- One of four spacers that hold a lidar above the top plate of a mobile robot.
- Datum: the lidar's flat underside.
- Lidar: 0.8 kg, 110 mm across, with M5 threaded holes 10 mm deep at ±31 and ±36 mm from its axis. The first 1.5 mm of each hole is plain, 5 mm wide.
- Plate: 4.76 mm steel, its upper face 137.5 mm below the datum. An M5 × 16 screw comes up through it into each post.
- The robot's hood is lowered over lidar and posts, so nothing may stand outside the lidar's outline.
- The lidar must stay steady while the robot crosses floor joints. Allow 40 N sideways on the whole set.
- It must be possible to tighten each post by spanner.
- Sheltered, slightly damp. 1,200 a year.

A long spacer that takes a spanner is best cut from hexagon bar. I use 12.7 mm aluminium 6061: light, free of rust, and the flats come with the bar. It is sawn, then a lathe turns and threads the stud and taps the foot.

The hexagon's size follows from the outline. The posts sit 47.5 mm from the lidar's axis and their corners reach 7.3 mm farther. That makes 54.8 mm, just inside the lidar's 55.

It is stiff enough too. With both ends held flat, a post gives about 500 N/mm sideways, so 40 N on four moves the lidar by 0.02 mm.

The M5 stud is 9 mm long and stops 1 mm short of the thread's bottom, so the post seats on its shoulder. The stud has no undercut: its thread must run out within 1.5 mm of the shoulder, where the lidar's hole is plain. The foot is tapped 16 mm deep; the screw enters by 11 and cannot bottom. The body is 137.5 mm long, which sets the lidar's height.

The model, in build123d:

```python
"""Lidar post. A hexagon spacer: its stud goes into the lidar at z = 0, and its foot is tapped."""

from build123d import *

LIDAR_Z = 1230
MEDIUM = 4.76
TUBE = 25.4
HOOP_TOP = 1075
MAST_Z = HOOP_TOP + TUBE / 2
LIDAR_POST_AF, LIDAR_POST_L, LIDAR_POST_STUD, LIDAR_POST_TAP = 12.7, LIDAR_Z - MAST_Z - MEDIUM, 9, 16


def half_section(*corners):
    """Half the section of a round piece, from (radius, z) corners."""
    return Face(Wire.make_polygon([(r, 0, z) for r, z in corners]))


def rod(d, z0, z1, x=0.0, y=0.0):
    return Solid.make_cylinder(d / 2, abs(z1 - z0), Plane((x, y, min(z0, z1))))


def hexagon(across, z0, z1):
    with BuildPart() as prism:
        with BuildSketch(Plane.XY.offset(z0)):
            RegularPolygon(across / 2, 6, major_radius=False)
        extrude(amount=z1 - z0)
    return prism.part


with BuildPart() as post:
    add(hexagon(LIDAR_POST_AF, -LIDAR_POST_L, 0))
    revolve(half_section((0, 0), (2.5, 0), (2.5, LIDAR_POST_STUD - 0.5), (2, LIDAR_POST_STUD), (0, LIDAR_POST_STUD)), Axis.Z)
    add(rod(5, -LIDAR_POST_L, LIDAR_POST_TAP - LIDAR_POST_L), mode=Mode.SUBTRACT)

result = post.part
```
